The tool on a small training press pushes on the rim of a plastic or aluminium cup. The cup is 32 mm across, and its bore widens to 22.4 mm at the rim.

Measure down from the end face of the cylinder's rod in its raised position. The cup's rim is 54 mm below. The rod moves 20 mm and must still have 1.5 mm left when the tool is home, so that the press truly squeezes. The rod's end is 20 mm across, with an M10 thread 17 mm deep.

The cylinder is fitted from above with the tool already on it, through a 33 mm hole in the press's roof. It pushes with 980 N at 0.5 MPa and up to 1,180 N at 0.6 MPa. Fitters must be able to tighten the tool firmly. Indoors, 150 a year.

The length follows directly: 54 mm less 18.5 mm of used stroke gives 35.5 mm. At 30 mm in diameter, the tool passes the roof's hole with 1.5 mm all round.

Its flat working face is 28 mm across inside the chamfer, so it bears on the cup's rim from 22.4 to 28 mm. That ring is 222 mm², and 1,180 N gives 5.3 MPa, which plastic bears easily.

An M10 stud 14 mm long is turned in one piece with the body. A 3 mm relief, 7.8 mm in diameter, lets the shoulder seat fully against the rod. The press force then crosses this face, 236 mm² at 5 MPa, and the thread only holds the tool on.

A 6 mm cross hole at half height takes a bar for tightening. The tool is turned from C45 bar, threaded, parted off, faced and drilled across. Zinc plating keeps rust off.

The part in CadQuery (millimetres):

```python
"""Press head."""

import cadquery as cq

NEST = 185
WORK = (32, 30)
OVERTRAVEL = 1.5  # the stroke that a clamp or the press has left when it is home on the work
COMPACT_ROD = 11
COMPACT_STROKE = 20
PRESS_ROOF_Z = 280
PRESS_STUD = (10, 14, 7.8, 3)  # thread and length; its relief
PRESS_TRAVEL = COMPACT_STROKE - OVERTRAVEL
PRESS_HEAD, TOMMY_HOLE = (30, PRESS_ROOF_Z - COMPACT_ROD - PRESS_TRAVEL - NEST - WORK[1]), 6


def turned(steps):
    """A round body about the z axis, from (diameter, height) corners."""
    return (
        cq.Workplane("XZ")
        .polyline([(d / 2, z) for d, z in steps])
        .close()
        .revolve(360, (0, 0), (0, 1))
    )


def make_press_head():
    (d, length), (size, stud, neck, relief) = PRESS_HEAD, PRESS_STUD
    head = turned([(0, -length), (d - 2, -length), (d, 1 - length), (d, 0), (neck, 0), (neck, relief), (size, relief), (size, stud - 1), (size - 2, stud), (0, stud)])
    tommy_hole = cq.Workplane("YZ", origin=(0, 0, -length / 2)).circle(TOMMY_HOLE / 2).extrude(d, both=True)
    return head.cut(tommy_hole)  # for the bar that tightens it


result = make_press_head()
```
